- Closes the cable end of an industrial plug: turned by hand, it drives a slotted collet that squeezes a rubber seal onto the cable.
- Datum, mm: height above the plug body's end face, which is 43 across.
- Threaded neck on the body: M25 x 1.5, 14 long.
- Collet when tight: 20.6 across at height 17.8, tapering evenly to 17.8 across at its end, height 21.8.
- Cable: 15.5 thick, leaving along the axis.
- The nut should continue the body's outline and must not bottom on its face.
- Outdoors, wet or gloved hands, -30 to 40 °C; mains cores within.
- 30,000 a year.

To follow the 43 mm body the nut is made 44 mm across, which also gives a good grip by hand. The thread is only 25 mm, so a solid nut would have walls near 10 mm that sink and warp. It is therefore cored from behind into a threaded hub and an outer rim, joined by twelve radial ribs.

The ribs stand about 0.3 mm proud of the rim and serve as grip. PA6 V0 is tough and flame-retardant. It is injection moulded, and the threaded core unscrews.

Inside, 15 mm of thread covers all but the first 0.5 mm of the neck. Above it a cone narrows from 22.2 to 17.1 mm, at the collet's own slope, so it bears along the fingers and not on an edge. The 17.1 mm mouth leaves 0.8 mm around the cable. With the collet tight, the nut still stands 0.5 mm off the body, so the seal gets all the force.

CAD program (CadQuery, mm):

```python
"""Plug nut."""

import cadquery as cq

GLAND_D = 25
NUT_AT, NUT_END = 0.5, 24
NUT_INSIDE = [(8.55, NUT_END), (8.55, 22.8), (11.1, 15.5), (GLAND_D / 2, 15.5), (GLAND_D / 2, NUT_AT)]
PLUG_NUT_D = 44


def turned(*profile):
    """A profile of (radius, z) revolved about z."""
    return cq.Workplane("XZ").polyline(profile).close().revolve(360, (0, 0), (0, 1))


r = PLUG_NUT_D / 2
nut = turned((r, NUT_AT), (r - 0.2, 5), (r - 1, 6), (r - 2, NUT_END - 2), (r - 3.2, NUT_END), *NUT_INSIDE)
nut = nut.cut(turned((14.8, 3.5), (r - 4.6, 3.5), (r - 4.2, NUT_END), (12, NUT_END), (14.6, 17)))  # cored from behind

rib = (
    cq.Workplane("XY", origin=(0, 0, 2))
    .moveTo(13.5, -1.1)
    .rect(r - 0.5 - 13.5, 2.2, centered=False)
    .workplane(offset=NUT_END - 2.5 - 2)
    .moveTo(12.5, -0.8)
    .rect(r - 1.7 - 12.5, 1.6, centered=False)
    .loft(ruled=True)
)
for i in range(12):
    nut = nut.union(rib.rotate((0, 0, 0), (0, 0, 1), i * 30))

result = nut
```
